Please design the side plate of a tilting camera head. The same plate goes on both sides, 60 a year. Datum: the tilt axis on the outer face, x aft at zero tilt.

On the axis sits a ceramic bearing, 10 x 22 x 6 mm, flush with the outer face. One side takes a motor from behind at x = 36, with a 14 mm pilot and M3 threads at y = ±12. The other takes an encoder, 36 mm across, with M3 screws at y = ±14.5. The head has 8 mm deep pockets and M3 threads at (-19, ±9) and (17, ±12).

A fixed gear of 28 mm radius runs 1 mm above the face, and the motor's 10 mm radius pinion meshes with it. A 4 mm stop pin goes at (21, 0). A 10 mm zinc button must fit clear of the gear. The peak is 4.5 N m, or 167 N at the teeth, in sea water.

Gear mesh decides this part: the bearing's seat and the motor's pilot must lie 36 mm apart, so both are cut in one milling set-up. I use 8 mm 6061, anodised, which fills the head's pocket. The outline is a plain slot shape, 100 x 36 mm.

The seat is 22.03 mm wide and 6 mm deep. That is a bonding fit, because pressing would risk cracking a ceramic ring. A 19 mm opening behind it leaves a shoulder for the outer ring. The 167 N at the teeth loads the seat with little over 1 MPa.

With the gear only 1 mm above the face, no screw may stand proud. The M3 heads sit in counterbores 3.3 mm deep, 0.3 mm below it.

Both sides' holes are in every plate, so there is one part to make and stock. The stop pin has its hole at x = 21. Ceramic bearings insulate the plate from any zinc elsewhere, so an M3 thread at x = -37 can take the zinc button, 4 mm clear of the gear. Anodising insulates too, so on the motor's side this thread and a 10 mm pad round it must be bared with a tap and a scraper after anodising, or the zinc protects nothing. The encoder's side takes no zinc, so there both stay anodised: bare metal would pit in sea water.

The model, in build123d:

```python
"""Cradle plate. Holds a tilt bearing and, on the gear side, the motor at the gears' centre distance."""

import math
from build123d import *

CLEARANCE = {3: 3.4, 4: 4.5, 5: 5.5, 6: 6.6, 8: 9}
PITCH = {3: 0.5, 4: 0.7, 5: 0.8, 6: 1, 8: 1.25}
LEAD_IN = 0.4
BEARING_OD, BOND_GAP = 22, 0.03  # the bearing, a 6900, is of ceramic, so it is bonded in, not pressed
PLATE_T, SEAT_D, SEAT_DEPTH, PLATE_R = 8, BEARING_OD + BOND_GAP, 6, 18
MODULE = 1
PINION_TEETH = 18
WHEEL_TEETH = 54
TILT_CENTRES = MODULE * (PINION_TEETH + WHEEL_TEETH) / 2
STOP_R = 21
STOP_PIN_D = 4
ENCODER_SCREW_R = 14.5
CAN_PILOT_D = 14
CAN_SCREW_R = 12
CRADLE_SCREWS, CRADLE_FRONT, CRADLE_ANODE_X = [(x, s * y) for x, y in ((-19, 9), (17, 12)) for s in (1, -1)], -28, -37


def frame(origin, z_dir, x_dir=None):
    return Location(Plane(origin, x_dir=x_dir, z_dir=z_dir))


def outline(points):
    """A closed face through (a, b) points; (a, b, r) is reached by an arc of radius r, clockwise if r is positive."""
    edges = []
    for start, end in zip(points, [*points[1:], points[0][:2]]):
        a, b = Vector(*start[:2]), Vector(*end[:2])
        if a == b:
            continue
        if len(end) == 2:
            edges.append(Edge.make_line(a, b))
        else:
            rise = abs(end[2]) - math.sqrt(end[2] ** 2 - (b - a).length ** 2 / 4)
            left = Vector(0, 0, 1).cross(b - a).normalized()
            edges.append(Edge.make_three_point_arc(a, (a + b) / 2 + left * math.copysign(rise, end[2]), b))
    return Face(Wire(edges))


def turned(points, axis=Axis.Z):
    """A body of revolution from its half section (radius, place along the axis)."""
    with BuildPart() as body:
        with BuildSketch(Plane.XZ if axis == Axis.Z else Plane.XY):
            add(outline(points))
        revolve(axis=axis)
    return body.part


def hole(at, along, d, depth, **more):
    return dict(at=tuple(at), along=tuple(along), d=d, depth=depth, **more)


def tapped(at, along, size, depth, pitch=None):
    pitch = pitch or PITCH[size]
    return hole(at, along, round((size - pitch) * 20) / 20, depth + round(2 * pitch + 0.5, 1), tap=size, tap_depth=depth, pitch=pitch)


def drill(holes):
    """Takes the holes out of the piece that is being built; a depth is that of the full diameter."""
    tools = []
    for h in holes:
        r, depth = h.get("ream", h["d"]) / 2, h["depth"]
        wall = [(r, depth), (0, depth + 0.6 * r)]
        if "tap" in h:
            wall = [(h["tap"] / 2, 0), (h["tap"] / 2, h["tap_depth"]), (r, h["tap_depth"]), *wall]
        elif "countersink" in h:
            wall = [(h["countersink"] / 2, 0), (r, h["countersink"] / 2 - r), *wall]
        elif "counterbore" in h:
            wide, deep = h["counterbore"]
            wall = [(wide / 2, 0), (wide / 2, deep), (r, deep), *wall]
        else:
            wall = [(r, 0), *wall]
        section = Plane.XZ * outline([(0, -0.2), (wall[0][0], -0.2), *wall[1:]] if wall[0][0] == wall[1][0] else [(0, -0.2), (wall[0][0], -0.2), *wall])
        tools.append(frame(h["at"], h["along"]) * Solid.revolve(section, 360, Axis.Z))
    if tools:
        add(tools, mode=Mode.SUBTRACT)


DOWN = (0, 0, -1)


def through(x, y, d, **more):
    return hole((x, y, 0), DOWN, d, PLATE_T + 1, **more)


def tapped_through(x, y, size):
    return tapped((x, y, 0), DOWN, size, PLATE_T + 2)


def sunk(x, y, size):
    return through(x, y, CLEARANCE[size], counterbore=(6, 3.3))


ENCODER_HOLES = [tapped_through(0, s * ENCODER_SCREW_R, 3) for s in (1, -1)]
STOP_HOLE = through(STOP_R, 0, STOP_PIN_D)
CRADLE_ANODE_HOLE = tapped_through(CRADLE_ANODE_X, 0, 3)
CRADLE_PLATE_SCREWS = [sunk(x, y, 3) for x, y in CRADLE_SCREWS]
CRADLE_CAN_SCREWS = [sunk(TILT_CENTRES, s * CAN_SCREW_R, 3) for s in (1, -1)]
CRADLE_HOLES = CRADLE_PLATE_SCREWS + CRADLE_CAN_SCREWS + ENCODER_HOLES + [STOP_HOLE, CRADLE_ANODE_HOLE, through(TILT_CENTRES, 0, CAN_PILOT_D - 0.25, ream=CAN_PILOT_D)]
SEAT_SHOULDER_D = 19


def bearing_seat(depth=SEAT_DEPTH):
    return turned([(0, 1), (SEAT_D / 2 + LEAD_IN, 1), (SEAT_D / 2 + LEAD_IN, 0), (SEAT_D / 2, -LEAD_IN), (SEAT_D / 2, -depth), (SEAT_SHOULDER_D / 2, -depth), (SEAT_SHOULDER_D / 2, -PLATE_T - 1), (0, -PLATE_T - 1)])


def cradle_outline(more=0):
    with BuildSketch() as plan:
        SlotCenterPoint(((TILT_CENTRES + CRADLE_FRONT) / 2, 0), (TILT_CENTRES, 0), 2 * (PLATE_R + more))
    return plan.sketch


with BuildPart() as plate:
    extrude(cradle_outline(), PLATE_T, dir=DOWN)
    add(bearing_seat(), mode=Mode.SUBTRACT)
    drill(CRADLE_HOLES)

result = plate.part
```
